A robot's camera mast, a 25 mm square tube, stands just before the front beam of the roof and folds backward over it for transport. From the middle of the beam's top, which is 45 mm wide, the mast's axis lies 38 mm ahead; it pivots on a 6 mm bolt 43 mm up, with a friction washer 1.5 mm thick on each side of the tube, and is locked by a 6 mm pin 22 mm down. Four M5 adjusting screws, two on each side at 30 mm up and 10 mm down, take up its side play, and M8 screws go down into the beam's slot, which runs across the robot. A forward pull of 100 N, 922 mm above the pivot, must be held, outdoors; 12 a year.

The pull makes 92 Nm, and pivot and pin are 65 mm apart, so each of them carries about 1.5 kN. Two cheeks must hold both, one above the beam's top and one below it. A milled block does this in one piece, with the holes true to each other; a welded bracket would have to be bored afterwards.

The block is 45 mm wide. A slot of 28.3 mm leaves cheeks of 8.35 mm. The mast and its washers make 25 + 2 x 1.5 = 28 mm, and the mast's paint and the washers' glue add about 0.2 mm, so they would jam in a slot of 28 mm. The last cut sets each slot to 0.1 mm more than its finished mast measures over the washers; the pivot bolt draws the cheeks in by that much. The pins press on them with only about 15 MPa. The thickness also gives the M5 screws their thread. The slot is open above the base, so that the mast can swing back over it.

The base is 12 mm thick and has two M8 screws, 22 mm apart along the slot. The beam's edges are rounded by 3 mm, so the foot tips over a line 19.5 mm ahead of the screws, which asks 100 N x 965 / 19.5 = 4.9 kN of the pair. Its upper face stays clear for their heads. It is 6061 aluminium, tumbled and powder coated, with the slot's walls, the pin holes and the threads masked: the holes and the slot have only 0.1 mm of play, and powder would take it up.

The part in build123d (millimetres):

```python
"""Mast foot. It stands on the front beam, and its two cheeks hang before it."""

from build123d import *

CLEAR = {3: 3.4, 4: 4.5, 5: 5.5, 6: 6.6, 8: 9, 10: 11}
ROOF_LENGTH = 1680
ROOF_Z = 1200
BEAM = 45
ROOF_TOP = ROOF_Z + BEAM
REAR_Y = (ROOF_LENGTH - BEAM) / 2
FRONT_Y = -REAR_Y
MAST = 25
MAST_PIN = 6
MAST_GAP = 3
MAST_WASHER = (6.2, 20, 1.5)
MAST_PLAY = 0.3  # 0.2 for paint and glue, and 0.1 to slide in; the slot's last cut is set to the finished mast
MAST_Y = -(ROOF_LENGTH + MAST) / 2 - MAST_GAP
LOCK_Z = ROOF_Z + 23
PIVOT_Z = ROOF_Z + 88
FOOT_WIDTH, FOOT_BASE, FOOT_EDGE, FOOT_ROUND, FOOT_SCREW_X = 45, 12, 16, 7, 11
FOOT_SLOT, GUIDE_ZS = MAST + 2 * MAST_WASHER[2] + MAST_PLAY, (LOCK_Z + 12, PIVOT_Z - 13)  # four screws take up the mast's side play
UP = (0, 0, 1)
RIGHT = (1, 0, 0)
UNDER_TOP = (Align.CENTER, Align.CENTER, Align.MAX)


def seat(x, y, z, way=UP):
    """A place on a face, with its z pointing out of the work."""
    return Location(Plane((x, y, z), z_dir=way))


def outline(points):
    """A closed sketch through (x, y) corners; (x, y, radius) rounds that corner."""
    turning = sum(a[0] * b[1] - b[0] * a[1] for a, b in zip(points, [*points[1:], points[0]]))
    with BuildSketch(mode=Mode.PRIVATE) as sketch:
        Polygon(*(p[:2] for p in (points if turning > 0 else points[::-1])), align=None)
        for x, y, radius in (p for p in points if len(p) > 2):
            fillet(sketch.vertices().sort_by_distance((x, y, 0))[0], radius)
    return sketch.sketch


def bore(seats, d, depth):
    with Locations(*seats):
        Cylinder(d / 2, depth, align=UNDER_TOP, mode=Mode.SUBTRACT)


GUIDE_SEATS = [seat(side * FOOT_WIDTH / 2, MAST_Y - FRONT_Y, z - ROOF_TOP, (side, 0, 0)) for side in (-1, 1) for z in GUIDE_ZS]

half, axis = BEAM / 2, MAST_Y - FRONT_Y
front, throat, top, bottom = axis - FOOT_EDGE, -half - FOOT_ROUND, PIVOT_Z - ROOF_TOP + 10, LOCK_Z - ROOF_TOP - 14
side = [(half, 0), (half, FOOT_BASE, 3), (-14, FOOT_BASE, FOOT_ROUND), (-24, top, 8), (front, top, 12), (front, bottom, 12), (throat, bottom, 5), (throat, 0, FOOT_ROUND)]
room = [(-half, bottom), (-half, FOOT_BASE), (half, FOOT_BASE), (half, top), (front, top), (front, bottom)]
with BuildPart() as foot:
    extrude(Plane.YZ * outline(side), FOOT_WIDTH / 2, both=True)
    extrude(Plane.YZ * outline(room), FOOT_SLOT / 2, both=True, mode=Mode.SUBTRACT)
    bore([seat(FOOT_WIDTH / 2, axis, z - ROOF_TOP, RIGHT) for z in (PIVOT_Z, LOCK_Z)], MAST_PIN + 0.1, FOOT_WIDTH)
    bore(GUIDE_SEATS, 5, FOOT_WIDTH / 2)
    bore([Pos(side * FOOT_SCREW_X, 0, FOOT_BASE) for side in (-1, 1)], CLEAR[8], FOOT_BASE)

result = foot.part
```
